Scale and dust must be kept out of the gap behind a press brake's guide way, where a 4 mm rubber wiper lies on the top end of a moving keeper and needs something stiff over it. Taking the way's back face and its inboard edge as zero, the wiper covers 0 to 43 mm along the way and its lip presses 0.3 mm into the face; the keeper's end reaches from 2 to 30 mm behind the face and has M5 threads 13 mm behind it, at 11 and 32 mm along. The ram moves at up to 80 mm/s. Build 400 a year for a workshop without coolant.

This is a clamping plate, so it only has to spread two screws' force over soft rubber and stay clear of the way. I laser cut it from 2 mm DC01 and zinc plate it, since it sits in the open.

It is 43 mm long, like the wiper, and runs from 1.5 to 25 mm behind the way. The 1.5 mm gap keeps steel off the milled face, yet leaves only 1.8 mm of rubber lip unsupported, so the lip scrapes instead of folding over.

Two 5.5 mm holes match the M5 threads. They lie almost in the middle of the 23.5 mm width, which presses the rubber evenly. The corners are rounded by 1 mm.

The part in OpenSCAD (millimetres):

```openscad
// Keeper wiper plate. The way's inboard edge lies at x = -75 and its back face at y = 95;
// x runs along the way's back face, y away from it, and z = 0 is the middle of the thickness.

$fn = 96;

JAW_FRONT = 95;
WAY_X = [-75, 25];
KEEPER_OUT = -32;
WAY_WIPER_W = 25;
WIPER_PLATE_T = 2;
WIPER_PLATE_GAP = 1.5;
KEEPER_WIPER_SCREWS = [[-64, 108], [-43, 108]];
CLEAR_M5 = 5.5;
CORNER_R = 1;
eps = 0.01;

// A rectangle from its spans in x and y, with rounded corners.
module oblong(us, vs, r) {
    translate([us[0] + r, vs[0] + r])
        offset(r = r)
            square([us[1] - us[0] - 2 * r, vs[1] - vs[0] - 2 * r]);
}

gap = WIPER_PLATE_GAP;
t = WIPER_PLATE_T;

difference() {
    translate([0, 0, -t / 2])
        linear_extrude(height = t)
            oblong([WAY_X[0], KEEPER_OUT], [JAW_FRONT + gap, JAW_FRONT + WAY_WIPER_W], CORNER_R);

    for (p = KEEPER_WIPER_SCREWS)
        translate([p[0], p[1], -t / 2 - eps])
            cylinder(d = CLEAR_M5, h = t + 2 * eps);
}
```
